Two small servo motors in a robot's forearm drive toothed belts, and the belts have no other tensioner. Each motor needs an adapter that lets it shift and then holds it firmly.

From the motor's axis:
- Motor: 70 mm square flange, 8 mm thick, 50 mm pilot standing 3 mm proud, four M5 × 14 screws on an 80 mm circle on the diagonals, put in from the motor's side. It weighs 2.2 kg.
- Mounting plate behind: M6 threads at x ±44, y ±15.
- Shift: 2 mm each way along y. The belt runs at 16° to y.

The belt can pull with 350 N. The M6 screws have to be reached with the motor in place. The motor's shaft and a 22 mm pulley hub pass through the middle. Room is 115 × 80 mm. Clean, dry space under a cover; we build twenty a year.

The belt is tensioned by moving the motor, so the adapter is a flat plate with slots. It is S235, 8 mm thick, laser cut, then drilled, tapped and blackened. The program draws the M5 holes at the thread's full 5 mm, so they stay out of the laser's file and are drilled 4.2 mm. Eight millimetres lets the M5 motor screws grip over 6 mm, 1.2 diameters, without standing out behind, and takes in the 3 mm pilot, which is centred in a 50.2 mm hole.

Four slots, 6.6 × 10.6 mm, run along y and give the 2 mm each way. With the belt at 16°, its centre distance changes by 2 × cos 16° = 1.9 mm. The slots lie at x ±44, so a 10 mm screw head stays 4 mm clear of the motor's flange and a key reaches it from the motor's side.

Friction holds the setting. Four M6 screws at 10 kN each, with a coefficient of 0.12, hold 4.8 kN against 350 N. Each needs a hardened M6 washer, 12 mm across. A bare head bears on only 18 mm² beside the slot, and 10 kN there makes about 560 MPa, where S235 takes about 490. The washer bears on about 50 mm², which makes 200 MPa, and stays 3 mm clear of the motor's flange. The outline is 106 × 70 mm, with the ends narrowed round the slots.

CAD program (build123d, mm):

```python
"""Motor slide."""

import math
from collections import namedtuple
from build123d import *

PITCH = {3: 0.5, 4: 0.7, 5: 0.8, 6: 1, 8: 1.25, 10: 1.5, 12: 1.75, 16: 2, 20: 2.5, 24: 1.5, 25: 1.5, 36: 2}
CLEAR = {3: 3.4, 4: 4.5, 5: 5.5, 6: 6.6, 8: 9, 10: 11, 12: 13.5, 16: 17.5, 20: 22, 24: 26}
Holes = namedtuple("Holes", "name at points kind d depth top", defaults=(0,))
Servo = namedtuple("Servo", "square length flange pilot circle screw shaft shaft_length key")


def polar(radius, angle):
    return radius * math.cos(math.radians(angle)), radius * math.sin(math.radians(angle))


def bolt_circle(d, count, start=None):
    return [polar(d / 2, (180 / count if start is None else start) + 360 * k / count) for k in range(count)]


def corners(a, b, x=0, y=0):
    return [(x + i * a, y + j * b) for i, j in ((1, 1), (-1, 1), (-1, -1), (1, -1))]


def mirrored(half):
    """An outline that is symmetric about its x axis, from its upper half."""
    return [*half, *((x, -y) for x, y in reversed(half))]


def slope(angle):
    return math.tan(math.radians(angle))


SMALL_SERVO = Servo(70, 125, 8, 50, 80, 5, 11, 32, 4)
BELT_TAKE_UP = 2
SLIDE_T, SLIDE_SCREWS = 8, corners(44, 15)


def shape_of(size):
    """A circle of that diameter, or a rectangle (length, width, corner radius)."""
    with BuildSketch() as sketch:
        if not isinstance(size, tuple):
            Circle(size / 2)
        elif len(size) > 2:
            RectangleRounded(*size)
        else:
            Rectangle(*size)
    return sketch.sketch


def outline(points, radius=0):
    with BuildSketch() as sketch:
        area = sum(a[0] * b[1] - a[1] * b[0] for a, b in zip(points, [*points[1:], points[0]]))
        Polygon(*(points if area > 0 else points[::-1]), align=None)
        if radius:
            fillet(sketch.vertices(), radius)
    return sketch.sketch


def pad(size, z0, z1, at=Plane.XY, points=((0, 0),), mode=Mode.ADD):
    """Extrudes a circle, rectangle or sketch from z0 to z1 at each point of a plane."""
    sketch = size if isinstance(size, (Sketch, Face)) else shape_of(size)
    extrude([face for x, y in points for face in (at * Pos(x, y, z0) * sketch).faces()], z1 - z0, at.z_dir, mode=mode)


def cut(size, z0, z1, at=Plane.XY, points=((0, 0),)):
    pad(size, z0, z1, at, points, mode=Mode.SUBTRACT)


def spun(profile, at=Plane.XY, points=((0, 0),), radius=0, mode=Mode.ADD):
    """Revolves (r, z) points about the plane's normal, at each point; radius rounds the corners off the axis."""
    with BuildPart() as one:
        with BuildSketch(Plane.XZ) as half:
            add(outline(profile))
            if radius:
                fillet([v for v in half.vertices() if v.X > 0], radius)
        revolve(axis=Axis.Z)
    add([at * Pos(x, y) * one.part for x, y in points], mode=mode)


def drill_of(holes):
    """Diameter and depth of the drill that opens these holes."""
    if holes.kind == "tap":
        return round(holes.d - PITCH[holes.d], 1), holes.depth + 2 * PITCH[holes.d]
    return (holes.d - 0.15, holes.depth + 1) if holes.kind == "ream" else (holes.d, holes.depth)


def machine(features, drill_angle=140):
    """Cuts pockets and holes; a tapped hole is drawn at its thread's outside diameter."""
    for f in features:
        if isinstance(f, Holes):
            d, depth = drill_of(f)
            wall = [(f.d / 2, -f.depth), (d / 2, -f.depth), (d / 2, -depth)] if f.kind == "tap" else [(f.d / 2, -depth)]
            point = 0 if f.kind in ("flat", "ream") or d > 25 else d / 2 / slope(drill_angle / 2)
            spun([(0, f.top), (f.d / 2, f.top), *wall, (0, -depth - point)], f.at, f.points, mode=Mode.SUBTRACT)
        elif f.lead:
            r = f.shape / 2
            spun([(0, f.top), (r + f.lead, f.top), (r, f.top - f.lead), (r, f.bottom), (0, f.bottom)], f.at, mode=Mode.SUBTRACT)
        else:
            cut(f.shape, f.bottom, f.top, f.at)


MOTOR_SLIDE_CUTS = [Holes("motor screws", Plane.XY.offset(SLIDE_T), bolt_circle(SMALL_SERVO.circle, 4), "tap", SMALL_SERVO.screw, SLIDE_T + 2)]

half = SMALL_SERVO.square / 2
with BuildPart() as part:
    pad(outline(mirrored([(-53, 24), (-half, half), (half, half), (53, 24)]), 4), 0, SLIDE_T)
    cut(SMALL_SERVO.pilot + 0.2, 0, SLIDE_T)
    cut((CLEAR[6], CLEAR[6] + 2 * BELT_TAKE_UP, 3), 0, SLIDE_T, points=SLIDE_SCREWS)
    machine(MOTOR_SLIDE_CUTS)

result = part.part
```
